- Closes a robot joint's motor and carries its rear bearing, brake and drive board. Room: 82 mm bore.
- Datum: the face under the board, z upward, on the motor axis.
- Motor case: rim at z = -6.3, bore 70.04 mm. Windings end at z = -8.8, radii 26.8 to 33.
- Ball bearing 20 x 32 x 7 from z = -9.8. A spring washer 1.6 mm high above it must push its outer ring with 140 N.
- M2.5 at radius 37.5: case screws at 30°, 150°, 205°, 330°; board standoffs at 60°, 180°, 300°; heat block at 165°, 3.2 mm to each side.
- Brake pin at radius 30, 120°: guide bush 9 mm, 6 deep; a spring, 3.6 mm outside and 3.1 inside, stands on the hole's floor and lifts the pin; side load 32 N; the pin needs air from below. Its bracket stands upright 5.5 mm further out, with two M2 screws 13 apart at z = -3.
- Motor leads at radius 33.8, 240°: bush 8 mm, collar 10.5 x 0.8 below, seated at z = -3.5.
- 3 W of heat. 1,800 a year.

Most of this plate is a place for something else, so I start from a turned 6061 disc 9.8 mm thick at the hub, which also spreads the heat, and mill the rest. It is 81.6 mm across and is centred in the motor case by a 70 mm pilot.

The bearing's seat is 32.02 mm, loose on purpose: the outer ring must slide for the washer to load it. A lip 1.2 mm thick at the top holds the washer.

The brake bush gets a 9 mm hole, 6 deep, which leaves a floor of 1.8 mm. A 2 mm hole goes on through the floor, so the rising pin draws no vacuum. Beside it the rim is milled flat at 35.5 mm from the axis, and the bracket's two M2 threads go in there from the side.

The lead bush enters from below into an 11 mm well, where its collar is caught. Standoffs and heat block have tapped holes. The case screws pass through at uneven angles, so the plate fits one way only.

The part in CadQuery (millimetres):

```python
"""Large rear plate. The origin is the joint's, not the brief's datum: the face under the board lies at z = 23.6."""

import math
import cadquery as cq

PITCH = {2: 0.4}
CLEARANCE = {2.5: 2.7}
RUN_OUT = 2  # pitches of drilled hole under a blind thread
PILLAR_ANGLES = (60, 180, 300)
PILLAR_M = 2.5
BALL_W = 7
PLATE_T, PLATE_PILOT = 9.8, 1.5
PLATE_ANGLES = (30, 150, 205, 330)
BRAKE_ANGLE = 120
LEAD_ANGLE = 240
LEAD_BUSH = (6, 8, 10)
LEAD_WELL = 11
LEAD_SEAT = 3.5
BUSH_OD = 9
BUSH_IN = 6
VENT_D = 2  # through the rear plate inside the spring, so that the pin draws no vacuum
SOLENOID_AXIS = 5.5
BRACKET_SPAN = 13
BRACKET_DROP = 3
HEAT_ANGLE = 165
HEAT_SCREWS = 6.4

BORE = 41  # radius
REAR = (20, 32)
MOTOR_OD = 70
PRELOAD_H = 1.6  # wave washer's fitted height
PILLAR_R = 37.5
PIN_R = 30

Z_REAR = 13.8
Z_RIM = 17.3
Z_PLATE = Z_REAR + PLATE_T
STAR_R = PIN_R - 1.2
LEAD_BUSH_R = STAR_R + 1 + LEAD_BUSH[1] / 2
FLAT = PIN_R + SOLENOID_AXIS


def polar(r, angle, z=0.0):
    return (r * math.cos(math.radians(angle)), r * math.sin(math.radians(angle)), z)


def corners(profile):
    """The corners of a turned profile; a third number chamfers that corner."""
    points = []
    for k, (r, z, *edge) in enumerate(profile):
        for other in (profile[k - 1], profile[(k + 1) % len(profile)]) if edge else ():
            share = edge[0] / math.dist((r, z), other[:2])
            points.append((r + (other[0] - r) * share, z + (other[1] - z) * share))
        if not edge:
            points.append((r, z))
    return points


seat, pilot, under, roof = REAR[1] / 2 + 0.01, MOTOR_OD / 2, Z_RIM - PLATE_PILOT, Z_REAR + BALL_W + PRELOAD_H
profile = [(seat, Z_REAR, 0.4), (seat + 3, Z_REAR, 0.3), (seat + 3, under), (pilot, under, 0.4), (pilot, Z_RIM), (BORE - 0.2, Z_RIM, 0.3),
           (BORE - 0.2, Z_PLATE, 0.8), (seat - 3, Z_PLATE, 0.2), (seat - 3, roof), (seat, roof)]

BRACKET_FEET = [(side * BRACKET_SPAN / 2, -BRACKET_DROP) for side in (-1, 1)]
BRACKET_THREAD = 5

top = cq.Workplane("XY", origin=(0, 0, Z_PLATE))
# On the rear plate, x pointing outward over the brake pin
brake = cq.Workplane(cq.Plane(origin=(0, 0, Z_PLATE), xDir=polar(1, BRAKE_ANGLE), normal=(0, 0, 1)))
bracket = cq.Workplane(cq.Plane(origin=polar(FLAT, BRAKE_ANGLE, Z_PLATE), xDir=polar(1, BRAKE_ANGLE + 90), normal=polar(1, BRAKE_ANGLE)))
heat = cq.Workplane(cq.Plane(origin=(0, 0, Z_PLATE), xDir=polar(1, HEAT_ANGLE), normal=(0, 0, 1)))

plate = cq.Workplane("XZ").polyline(corners(profile)).close().revolve(360, (0, 0, 0), (0, 1, 0))

# flat for the solenoid's bracket
plate = plate.cut(brake.center(FLAT + BORE / 2, 0).rect(BORE, 2 * BORE).extrude(-PLATE_T, combine=False))

# plate screws and pillars
plate = (
    plate.copyWorkplane(top)
    .pushPoints([polar(PILLAR_R, a)[:2] for a in PLATE_ANGLES])
    .hole(CLEARANCE[PILLAR_M])
    .copyWorkplane(top)
    .pushPoints([polar(PILLAR_R, a)[:2] for a in PILLAR_ANGLES])
    .hole(PILLAR_M)
)

# lead bush, with its well from below
plate = (
    plate.copyWorkplane(top)
    .pushPoints([polar(LEAD_BUSH_R, LEAD_ANGLE)[:2]])
    .hole(LEAD_BUSH[1])
    .copyWorkplane(cq.Workplane("XY", origin=(0, 0, under)))
    .pushPoints([polar(LEAD_BUSH_R, LEAD_ANGLE)[:2]])
    .circle(LEAD_WELL / 2)
    .cutBlind(Z_PLATE - LEAD_SEAT - under)
)

# brake pin's bush and vent
plate = plate.copyWorkplane(brake).pushPoints([(PIN_R, 0)]).cboreHole(VENT_D, BUSH_OD, BUSH_IN)

# bracket screws: blind threads with their run-out
plate = (
    plate.copyWorkplane(bracket)
    .pushPoints(BRACKET_FEET)
    .cboreHole(2 - PITCH[2], 2, BRACKET_THREAD, BRACKET_THREAD + RUN_OUT * PITCH[2])
)

plate = (
    plate.copyWorkplane(heat)
    .pushPoints([(PILLAR_R, side * HEAT_SCREWS / 2) for side in (-1, 1)])
    .hole(PILLAR_M)
)

result = plate
```
